- What it does: covers a steel rod in a spinning rotor, so that the edges of silicon wafers rest on something soft and clean when spin throws them against it.
- Rod: 12.7 mm diameter, 160 mm long between two discs, which also keep the sleeve from sliding off.
- Wafers: 25, 150 mm diameter. At rest their centre is 84.7 mm from the rod's centre. They must then be free of the sleeve, and at speed should shift no more than 2.5 mm before two such rods, 25° each side of their path, stop them.
- Loading: the wafers slide in along the rod from one end, past a disc that clears their edges by 2.5 mm.
- Load: about 6 N from each wafer at 2,800 rpm.
- Deionized water and nitrogen, 20 to 90 °C.
- 600 a year.

PTFE is soft against silicon, gives next to nothing off into deionized water and stands 90 °C. It also comes as tube, so the sleeve is cut from tube and only one end is machined on the lathe.

The outside is 15.875 mm, which leaves 84.7 - 75 - 7.9 = 1.8 mm to the resting wafers. They move 2 mm before both rods hold them. The bore is 12.6 mm, 0.1 under the rod, so the sleeve is stretched on and grips the rod when cold. By 90 °C the bore has grown about 0.09 mm more than the rod, and the grip is all but gone. The sleeve may then turn, but it is the same all round, so the gap to the wafers stays, and the discs keep it on.

PTFE grows far more than steel: about 1.3 mm over this length from 20 to 90 °C. The sleeve is therefore 158 mm long and has 2 mm to grow into.

A wafer may come past the disc closer to the rod than the sleeve's 1.8 mm gap allows and would catch on a square end. The loading end is coned, 1 mm deep over 3 mm, which opens the gap there to 2.8 mm.

CAD program (CadQuery, mm):

```python
"""Rod sleeve."""

import cadquery as cq

GUIDE_L = 160
ROD_D = 12.7
SLEEVE_D = 15.875
SLEEVE_L, SLEEVE_LEAD = GUIDE_L - 2, (1, 3)  # PTFE grows by 1.3 from 20 to 90 C; depth and length of the cone at the loading end

SLEEVE = (SLEEVE_D, (SLEEVE_D - ROD_D + 0.1) / 2)  # outside, wall: it is stretched over the rod, and kept on by the two discs

r, inner, (step, cone) = SLEEVE_D / 2, SLEEVE_D / 2 - SLEEVE[1], SLEEVE_LEAD

result = (
    cq.Workplane("XZ")
    .polyline([(inner, 0), (r, 0), (r, SLEEVE_L - cone), (r - step, SLEEVE_L), (inner, SLEEVE_L)])
    .close()
    .revolve(360, (0, 0, 0), (0, 1, 0))
)
```
